Two of these plates tie together the two pivots of a hand-held pipe press jaw and hang it on the machine's bolt. Sizes run from the midpoint between the pivots, x towards the mouth.

- Pivot pins: 17.95 mm, at (0, ±30). At full press each loads the plate with 61.5 kN, outward and 7 degrees forward.
- The pivot spacing decides whether the die shuts to 0.1 mm.
- Machine bolt: 14 mm, at (-39, 0), holding back 16 kN.
- Machine fork: behind x = -24 the plate may be 36 mm wide. It may be at most 6.3 mm thick there.
- Fitting: keep 22 mm clear round an axis at (39.5, 0).
- A loose 9.9 mm pin slides against the inner face on the centreline, its centre between x = -4 and 7.5. The plate must keep it in.
- 10,000 full presses before renewal; damp sites.
- 10,000 plates a year.

The pins try to pull the plate apart, so its main part is a crossbar, 42 × 100 mm. Beside each 18 mm hole 24 mm of width is left. At 6 mm thick, the most the fork allows in a round size, that gives 61,500 / 144 = 427 MPa. The edge of the hole sees an estimated 1,400 MPa, about the yield of hardened 42CrMo4. There is no margin, and the life must be tested.

One thickness throughout lets the plate be blanked and pierced from strip. The holes are reamed, the plate is hardened, and the pivot holes are then ground to H6 and within 0.02 mm of position, because their spacing sets how the die shuts. Blackening and oil protect it.

The tongue is 35 mm wide, with a chamfered 14.2 mm bolt hole and a narrower neck at its root. The front edge is hollowed to a 44 mm radius. That leaves 25 mm round the fitting's axis, and the plate still reaches x = 14.5 to cover the loose pin.

The model, in CadQuery:

```python
"""Side plate."""

import cadquery as cq

PIVOT_Y = 30
PIVOT_D = 18
PIVOTS = [(0, PIVOT_Y), (0, -PIVOT_Y)]
PLATE_T = 6
BAR_X, BAR_L, BAR_R = (-21.5, 20.5), 100, 15
WAIST_X, WAIST_R, WAIST_BLEND = 14.5, 44, 8
TONGUE_X, TONGUE_W, TONGUE_R = -53, 35, 2  # goes into the fork of a standard 32 kN press machine
BOLT_X, BOLT_HOLE_D, BOLT_CHAMFER = -39, 14.2, 0.4  # for its 14 mm locking bolt
NECK_X, NECK_W, NECK_R = (-30.5, -26.5), 28.5, 3


def within(x_range, half_width):
    """Selector for what is centred in this part of the plate."""
    return cq.selectors.BoxSelector(
        (x_range[0] - 1, -half_width, -1), (x_range[1] + 1, half_width, PLATE_T + 1)
    )


def waisted_bar(x_range, length, corner_r, waist_x):
    """The crossbar, hollowed at the front to clear the fitting."""
    waist = cq.Workplane("XY").center(waist_x + WAIST_R, 0).circle(WAIST_R).extrude(PLATE_T)
    return (
        cq.Workplane("XY", origin=(sum(x_range) / 2, 0, 0))
        .box(x_range[1] - x_range[0], length, PLATE_T, centered=(True, True, False))
        .edges("|Z")
        .fillet(corner_r)
        .cut(waist)
        .edges("|Z")
        .edges(within((x_range[1], x_range[1]), length / 2 - corner_r - 1))
        .fillet(WAIST_BLEND)
    )


bar = waisted_bar(BAR_X, BAR_L, BAR_R, WAIST_X)
side = [(TONGUE_X, TONGUE_W / 2), (NECK_X[0], TONGUE_W / 2), (NECK_X[1], NECK_W / 2), (BAR_X[0], NECK_W / 2)]
tongue = [(x, -y) for x, y in side] + side[::-1]

plate = (
    bar.union(cq.Workplane("XY").polyline(tongue).close().extrude(PLATE_T))
    .edges("|Z")
    .edges(within((NECK_X[0], BAR_X[0]), TONGUE_W / 2 + 1))
    .fillet(NECK_R)
    .edges("|Z")
    .edges("<X")
    .fillet(TONGUE_R)
)
plate = (
    plate.faces(">Z")
    .workplane(origin=(0, 0, 0))
    .pushPoints(PIVOTS)
    .hole(PIVOT_D)
    .pushPoints([(BOLT_X, 0)])
    .hole(BOLT_HOLE_D)
    .edges("%CIRCLE")
    .edges(within((BOLT_X, BOLT_X), 1))
    .chamfer(BOLT_CHAMFER)
)

result = plate
```
